A 145 kg park figure stands on a low rectangular frame, bolted to the floor outdoors. This part is the frame's long side; 80 are needed a year.

- The frame measures 1,430 × 650 mm outside. End members of the same section meet this part at both corners.
- Measured from the rear corner, floor anchors hold it at 320 and 1,270 mm, through tabs on its outer face.
- A cross member meets its inner side, with its front face at 870 mm.
- A leg with a 100 × 90 mm sole stands on top, centred 30 mm inside the outer face. It is 45 mm from the rear corner on one side of the frame, and 640 mm on the other. One part must suit both.
- One leg may carry 1,620 N, and the floor may be hollow under it.
- Height: 100 mm at most.

The worst case is the leg near the rear corner, 275 mm behind the anchor, over a hollow floor: 1,620 N × 0.275 m = 446 N m. A steel channel of 80 × 40 × 5 mm, standing on edge, has a section modulus of 17,700 mm³, so it sees 25 MPa. That is ample for S235.

A closed tube would be as strong, but it can hold water where no paint reaches. The channel is open toward the inside of the frame, so every face can be primed, and its plain web gives the anchor tabs a flat face outside. The upper flange, 40 mm wide, carries the leg's sole, whose middle lies 25 mm inside the web. Over the sole's 100 mm that bends the flange with 1,620 × 25/417 = 97 MPa at most.

Both ends are sawn at 45 degrees, so the rail is 1,430 mm long at the web and 1,350 mm at the flange tips. The mitres close the corners without end caps. There are no holes, and the rail is symmetric end for end, so one part serves both sides. Saw cuts and welds need no tooling.

The part in CadQuery (millimetres):

```python
"""Long rail. A length of section along X, from a corner of the frame; the cuts lean toward Z.

It is drawn lying on the outer face of its web, at z = 0. In the frame Y points up, with y = 0 at half the rail's height, and Z points inward.
"""

import cadquery as cq

BASE_REAR, BASE_FRONT = -240, 1190
RAIL_H, RAIL_W, RAIL_WALL = 80, 40, 5  # channel, open side inward

length = BASE_FRONT - BASE_REAR

# both ends are cut at 45 degrees, so the open side is shorter by the rail's width at each end
result = (
    cq.Workplane("XZ")
    .polyline([(0, 0), (length, 0), (length - RAIL_W, RAIL_W), (RAIL_W, RAIL_W)])
    .close()
    .extrude(RAIL_H / 2, both=True)
    .cut(
        cq.Workplane("XY", origin=(length / 2, 0, RAIL_WALL))
        .box(length, RAIL_H - 2 * RAIL_WALL, RAIL_W, centered=(True, True, False))
    )
)
```
